Inside a hydraulic power unit an upright motor with its pump hangs through a 12 mm steel shelf. Two rails carry that shelf, one along each side; design the rail.

- It spans the 420 mm between the end wall of the welded oil tank and a 50 mm square corner post.
- Its top must be 380 mm above the unit's base. Its outer side may not pass the post's outer face.
- Motor, pump and shelf weigh 340 kg together, centred between the rails and at mid-span.
- Toward the middle, 190 mm is free between the post's inner face and the pump's housing. On one side a 26 mm hose rises through the shelf, 47 mm from that face.
- The motor runs steadily; oil mist and dust.
- 80 pieces a year.

Each rail takes half of 340 kg, 1.67 kN. As a point load at mid-span that bends it with 1.67 · 0.42/4 = 0.175 kN m. Square tube 50 x 50 x 3 has a section modulus of about 7,800 mm³, so the stress is 22 MPa. Mild steel S235 is ample, and the margin keeps the shelf stiff under a running motor.

An angle would carry the load too, but it twists when the shelf bears on one leg. The closed tube does not, and its 50 mm width matches the post, so both faces line up. The shelf lies on the rail right up to tank wall and post, so each end is welded down both sides and along the bottom, and its top edge is left clear.

It is sawn square at both ends to 420 mm, and welded to tank wall and post. The shelf is welded to its flat top. It needs no holes, and it is painted with the frame.

CAD program (FreeCAD, mm):

```python
"""Motor rail."""

import FreeCAD as App
import Part
from FreeCAD import Vector

UNIT_X = 1080
UNIT_TUBE = (50, 50, 3)  # hollow section: width, height, wall
TANK_X = (50, 610)


def rounded_bar(w, h, radius, length):
    """A solid bar along z, centred on the axis, with its long edges rounded."""
    bar = Part.makeBox(w, h, length, Vector(-w / 2, -h / 2, 0))
    long_edges = [e for e in bar.Edges if abs(e.CenterOfMass.z - length / 2) < 1e-6]
    return bar.makeFillet(radius, long_edges)


def hollow_section(size, length):
    """A length of hollow section along z."""
    w, h, wall = size
    outside = rounded_bar(w, h, 2 * wall, length)
    inside = rounded_bar(w - 2 * wall, h - 2 * wall, wall, length)
    return outside.cut(inside)


result = hollow_section(UNIT_TUBE, UNIT_X - UNIT_TUBE[0] - TANK_X[1])
Part.show(result)
```
